Rear shell of a robot's touchscreen head; 200 a year, and no mould. Datum: middle of the front face, x to the viewer's right, y up, z outward.

- **Bezel:** 200 x 144 mm, meets you at z = -4; M3 screws from behind at (±87.5, ±59.5) into bosses ending at z = -10.
- **Neck:** steel plate behind z = -48, M4 threads at (±62, -48) and (±62, -6), plate ends at y = 1; cheeks' outer faces at x = ±75.
- **Top:** keyed 22 mm stop button at x = -54, 19 mm button at x = 54, both at z = -26.
- **Inside:** board on M3 screws, 77 x 48 mm about (-28, 6), underside at z = -36; camera bracket on M3 screws at (±15, -51), z = -42; 36 mm speaker at (56, 22).
- **Below:** camera and cables enter within x = ±57, under y = -58.

People push with 80 N on the stop button's top, at y = 99.

With no mould allowed, powder-printed PA12 gives walls, bosses and ribs in one piece; paint seals it.

The push bends the back where the neck's plate ends: 80 N x 98 mm = 7.8 N m. The walls are 2 mm, but the back is 5 mm thick across the neck, between two ribs 4 mm wide and 24 mm high just outside the cheeks' line. That section sees about 6 MPa, and the ribs make it some 16 times stiffer than the flat back alone.

Nylon creeps under a screw, so the four neck holes are 7.4 mm wide, for steel sleeves that carry the clamping force. Under the buttons the top is thickened to 3.2 mm, and the stop button's hole has a notch for its key.

The bezel's screw holes are 3.8 mm, as two prints shrink differently. Board and camera bosses take melted-in inserts. A 118 mm notch lets in camera and cables, and five slots let out the sound.

CAD program (FreeCAD, mm):

```python
"""Head housing."""

import FreeCAD as App
import Part
from FreeCAD import Vector

SIDES = (1, -1)  # the viewer's right (the robot's left), then the other side


def pair(x, *ys):
    """Points on both sides of the middle."""
    return [(s * x, y) for s in SIDES for y in ys]


def grid(wide, long, at=(0, 0)):
    """The four corners of a hole pattern."""
    return [(at[0] + a * wide / 2, at[1] + b * long / 2) for a in SIDES for b in SIDES]


STOP_HOLE, KEY_NOTCH, BUTTON_HOLE = 22.5, (3.2, 24.1), 19.5  # IEC 60947-5-1 panel hole and its notch (wide, over the hole); 19 mm push buttons
HEAD = (200, 144, 48)
HEAD_R = 14
HEAD_BACK_R = 4
HEAD_WALL, HEAD_PAD, BEZEL_T, HEAD_NOTCH = 2, 3.2, 4, (118, -58)  # the pad lies under the buttons and the bezel's screws
HEAD_SCREWS = pair(62, -48, -6)
HEAD_BACK_T, HEAD_RIB_X, HEAD_RIB = 5, 75, (4, 24)  # a thick back between two ribs, which stand just outside the line of the neck's cheeks
HEAD_SLEEVE = (4.3, 7, HEAD_BACK_T)  # takes the screw's force past the nylon
HEAD_FLOOR = HEAD_BACK_T - HEAD[2]
BUTTON_X = 54
BUTTON_DEPTH = 26
HEAD_BOLTS, HEAD_JOINT = grid(175, 119), -10
HEAD_BOLT_HOLE = 3.8  # wide, as housing and bezel shrink differently
UI_AT = (-28, 6)
UI_BOLTS = (77, 48)
UI_Z = -36
SPEAKER_AT, SPEAKER_D = (56, 22), 36
EYE_BOSSES, EYE_BOSS_Z = pair(15, -51), -42
AFT = Vector(0, 1, 0)


def block(xs, ys, zs):
    size = [max(v) - min(v) for v in (xs, ys, zs)]
    return Part.makeBox(*size, Vector(min(xs), min(ys), min(zs)))


def rounds(points, d, z0, z1):
    """Round bosses, or holes, between two heights."""
    return [Part.makeCylinder(d / 2, z1 - z0, Vector(x, y, z0)) for x, y in points]


def rounded_block(wide, long, r, back_r, z0, z1):
    """A block with rounded corners and a rounded edge around its back."""
    body = block((-wide / 2, wide / 2), (-long / 2, long / 2), (z0, z1))
    middle = (z0 + z1) / 2
    body = body.makeFillet(r, [e for e in body.Edges if abs(e.CenterOfMass.z - middle) < 0.01])
    return body.makeFillet(back_r, [e for e in body.Edges if abs(e.CenterOfMass.z - z0) < 0.01])


def slot(wide, long, z0, z1, at):
    """A slot along x with fully round ends, between two heights."""
    x, y = at
    r = long / 2
    a = wide / 2 - r
    p1, p2 = Vector(x - a, y - r, z0), Vector(x + a, y - r, z0)
    p3, p4 = Vector(x + a, y + r, z0), Vector(x - a, y + r, z0)
    wire = Part.Wire([
        Part.LineSegment(p1, p2).toShape(),
        Part.Arc(p2, Vector(x + a + r, y, z0), p3).toShape(),
        Part.LineSegment(p3, p4).toShape(),
        Part.Arc(p4, Vector(x - a - r, y, z0), p1).toShape(),
    ])
    return Part.Face(wire).extrude(Vector(0, 0, z1 - z0))


def shifted(points, at):
    return [(at[0] + x, at[1] + y) for x, y in points]


UI_POSTS = grid(*UI_BOLTS, UI_AT)


def make_head_housing():
    """The tub behind the screen."""
    wide, high, deep = HEAD
    back, notch, inside, crest = HEAD_WALL - deep, HEAD_NOTCH[0] / 2, high / 2 - 1, HEAD_RIB[1] - deep
    part = rounded_block(wide, high, HEAD_R, HEAD_BACK_R, -deep, -BEZEL_T)
    part = part.cut(rounded_block(wide - 2 * HEAD_WALL, high - 2 * HEAD_WALL,
                                  HEAD_R - HEAD_WALL, HEAD_BACK_R - HEAD_WALL, back, 0))

    # thick back and ribs, which lead a push on the head to its seat
    added = [block((-HEAD_RIB_X, HEAD_RIB_X), (-inside, inside), (back, HEAD_FLOOR))]
    for s in SIDES:
        added.append(block((s * HEAD_RIB_X, s * (HEAD_RIB_X + HEAD_RIB[0])), (-inside, inside), (back, crest)))
    part = part.fuse(added).removeSplitter()

    # pad that takes the blow on the buttons, and their holes
    pad = block((HEAD_R - wide / 2, wide / 2 - HEAD_R), (high / 2 - HEAD_PAD, high / 2 - 1), (back, -BEZEL_T - 2.5))
    part = part.fuse(pad).removeSplitter()
    for s, d in zip(SIDES, (BUTTON_HOLE, STOP_HOLE)):
        part = part.cut(Part.makeCylinder(d / 2, HEAD_PAD, Vector(s * BUTTON_X, high / 2 - HEAD_PAD, -BUTTON_DEPTH), AFT))
    reach = KEY_NOTCH[1] - STOP_HOLE / 2
    part = part.cut(block((-BUTTON_X, reach - BUTTON_X), (high / 2 - HEAD_PAD, high / 2),
                          (-BUTTON_DEPTH - KEY_NOTCH[0] / 2, -BUTTON_DEPTH + KEY_NOTCH[0] / 2)))

    # notch for camera and cables, posts for the bezel, bosses for board and camera, speaker grille
    part = part.cut(block((-notch, notch), (-high, HEAD_NOTCH[1]), (-deep, 0)))
    part = part.cut(rounds(HEAD_SCREWS, HEAD_SLEEVE[1] + 0.4, -deep, HEAD_FLOOR))
    added = rounds(HEAD_BOLTS, 10.5, back, HEAD_JOINT)
    added += rounds(UI_POSTS, 8, back, UI_Z)
    added += rounds(EYE_BOSSES, 8, back, EYE_BOSS_Z)
    added += rounds([SPEAKER_AT], SPEAKER_D + 3.6, HEAD_FLOOR, HEAD_FLOOR + 2)
    part = part.fuse(added).removeSplitter()
    part = part.cut(rounds(HEAD_BOLTS, HEAD_BOLT_HOLE, -deep, HEAD_JOINT))
    part = part.cut(rounds(HEAD_BOLTS, 6.5, -deep, HEAD_JOINT - HEAD_PAD))
    part = part.cut(rounds(UI_POSTS, 4, HEAD_FLOOR, UI_Z))
    part = part.cut(rounds(EYE_BOSSES, 4, -deep, EYE_BOSS_Z))
    part = part.cut(rounds([SPEAKER_AT], SPEAKER_D + 0.6, HEAD_FLOOR, HEAD_FLOOR + 2))
    grille = shifted([(0, 4.5 * k) for k in range(-2, 3)], SPEAKER_AT)
    part = part.cut([slot(20, 2, -deep, HEAD_FLOOR, at) for at in grille])
    return part.removeSplitter()


result = make_head_housing()
Part.show(result)
```
